Screwed under the neck of a toy's turret, this piece keeps the turret from lifting out of the roof and passes on the drive of its ring gear, but must let the gear slip at 0.12 to 0.15 N m either way. Down from the end of the neck's 30 mm spigot, which offers two 2.3 mm screws 10.5 mm from the axis, the gear lies between 0.1 and 4.1 mm; it has a 30.2 mm bore and four sprung bumps, 90° apart, that press inward to a radius of 14.5 mm with 30° flanks. A drive pinion reaches to 20.5 mm from the axis, also below the gear; four thin leads pass through the middle, and the whole 11 N toy may hang from the turret. Yearly need: 100,000.

Lifting sets the basic shape: a flange under the gear, so that the gear is caught between it and the roof. The flange is 1.5 mm thick and 37 mm across. It supports the gear mainly between its spring beams and stays 2 mm clear of the pinion.

Above it a 30 mm journal centres the gear with 0.2 mm of play. I choose ABS because nylon would swell in damp and could close that play. The journal carries twelve notches, 0.5 mm deep with 30° flanks. Twelve divides by four, so all bumps drop in together, every 30°, and slip alike in both directions.

The top is a 1.8 mm floor with the two screw holes and a 14 mm opening for the leads; the screw heads lie in the hollow below. The injection mould parts under the flange, and journal and notches draw along the axis.

CAD program (OpenSCAD, mm):

```openscad
// Yaw retainer. Its flange carries the yaw gear, which keeps the turret down; its notches are the slip clutch.
// z points up along the turret's axis; the end of the neck's spigot lies at z = 119.6, not at the origin.

$fn = 96;

RIB_DRAFT = 0.6;
SMALL_CLEAR = 2.5;
SPIGOT_D = 30;
SPIGOT_END = 119.6;
NECK_SCREW_R = 10.5;
YAW_GEAR_Z = 115.5;
CLUTCH_RAMP = 30;
BUMP_ANGLE = 6;
NOTCHES = 12;
NOTCH_DEPTH = 0.5;

eps = 0.01;
foot = YAW_GEAR_Z - 0.1;

// A notch in the retainer, widening upward by the draft angle.
module clutch_vee(depth) {
    half = 90 - CLUTCH_RAMP;
    reach = 2 * cos(half);
    width = 2 * sin(half);
    // Scaling about the centre of the inscribed circle drafts all three sides alike.
    inradius = reach * width / (2 + width);
    centre = reach - inradius;

    rotate(BUMP_ANGLE)
        translate([SPIGOT_D / 2 - NOTCH_DEPTH + centre, 0, 0])
            linear_extrude(height = depth, scale = 1 + depth * tan(RIB_DRAFT) / inradius)
                polygon([[-centre, 0], [inradius, -width], [inradius, width]]);
}

difference() {
    rotate_extrude()
        polygon([
            [7, SPIGOT_END],
            [14.5, SPIGOT_END],
            [14.96, SPIGOT_END - 0.5],
            [15, foot],
            [18.5, foot],
            [18.5, foot - 1.5],
            [13.25, foot - 1.5],
            [13.15, SPIGOT_END - 1.8],
            [7, SPIGOT_END - 1.8]
        ]);

    for (k = [0 : NOTCHES - 1])
        rotate(k * 360 / NOTCHES)
            translate([0, 0, foot])
                clutch_vee(5);

    for (x = [NECK_SCREW_R, -NECK_SCREW_R])
        translate([x, 0, SPIGOT_END - 2])
            cylinder(d = SMALL_CLEAR, h = 2 + eps);
}
```
